- Guides and seals an actuator's rod where it leaves the housing, and ties the guide tube to the housing.
- Datum: front end of the guide tube; forward is positive.
- Rod: polished aluminium, 25 mm, 4 mm/s, no side load beyond its weight.
- Guide tube: M30 x 1.5 inside, from 2.5 to 11 mm deep, 35 mm across outside.
- Housing: a rib about 2.3 mm thick at +8, with a 32.8 mm hole; then a 35.3 mm bore to +28. Both are split along the axis and close around this part.
- O-rings: 25 x 2 on the rod, 32 x 2 against the housing at +22, where its seam seal ends.
- Room: the nut comes to -18, its lock pin, which stands 1.1 mm proud of the rod, to -14, and the rod's fork to +28.
- IP54, -26 to 65 °C, greased. 20,000 a year.

Acetal slides on the polished rod and is stable when wet. The part is moulded as a plain stepped sleeve. Bore, thread and all grooves are turned afterwards, since the grooves are undercuts that a simple mould can't release.

The rear 10 mm screw into the guide tube, and a 35 mm head seats on its end. The whole is 36 mm long and ends at +26, short of the fork. The bore is 25.3 mm, so the rod has 0.3 mm of play and can't seize. The play is least in the cold, as acetal shrinks more than aluminium: 0.2 mm at -26 °C.

Three grooves, each 2.6 mm wide, share the head. At +8 one of 32 mm diameter takes the housing's rib, which fixes bush and tube lengthwise. At +22 another holds the outer O-ring. The rod's O-ring sits inside at +13.5, between the two. Directly under either, only 1.85 mm of wall would remain; here it is 3.35.

Both O-rings have 1.65 mm for their 2 mm section, a squeeze of 17%.

The part in CadQuery (millimetres):

```python
"""Guide bush.

z runs forward from its rear end, 10 mm behind the guide tube's front end.
The values named _X and _END count from the actuator's rear pin, 270 mm behind the guide tube's front end.
"""

import cadquery as cq

BUSH_RIB_X = 278
EDGE = 0.5  # usual chamfer
ROD_D = 25
TUBE_END = 270
TUBE_D = 35
TUBE_THREAD = 30
BUSH_X, BUSH_END, ROD_PLAY, BUSH_GROOVE_D = 260, 296, 0.3, 32
GROOVE_W = 2.6
GLAND = 1.65
ROD_SEAL_X = 283.5
NOSE_SEAL_X = 292
NOSE_BORE = TUBE_D + 0.3


def turned(profile):
    """An outline of (radius, z), revolved about z."""
    return cq.Workplane("XZ").polyline(profile).close().revolve(360, (0, 0), (0, 1))


def ring(outer, bore, z0, z1):
    body = cq.Workplane("XY", origin=(0, 0, z0)).circle(outer / 2)
    if bore:
        body = body.circle(bore / 2)
    return body.extrude(z1 - z0)


BUSH_SLEEVE, GUIDE_L = TUBE_END - BUSH_X, BUSH_END - BUSH_X
BUSH_GROOVES = [(BUSH_RIB_X - BUSH_X, BUSH_GROOVE_D), (NOSE_SEAL_X - BUSH_X, NOSE_BORE - 2 * GLAND)]  # for the shells' rib and for the nose seal

bore, sleeve, head = (ROD_D + ROD_PLAY) / 2, TUBE_THREAD / 2, TUBE_D / 2
bush = turned([(bore + EDGE, 0), (sleeve - 2 * EDGE, 0), (sleeve, 2 * EDGE), (sleeve, BUSH_SLEEVE), (head, BUSH_SLEEVE), (head, GUIDE_L - EDGE),
               (head - EDGE, GUIDE_L), (bore, GUIDE_L), (bore, EDGE)])
rod_seal = ROD_SEAL_X - BUSH_X
bush = bush.cut(ring(ROD_D + 2 * GLAND, 0, rod_seal - GROOVE_W / 2, rod_seal + GROOVE_W / 2))
for z, d in BUSH_GROOVES:
    bush = bush.cut(ring(TUBE_D + 1, d, z - GROOVE_W / 2, z + GROOVE_W / 2))

result = bush
```
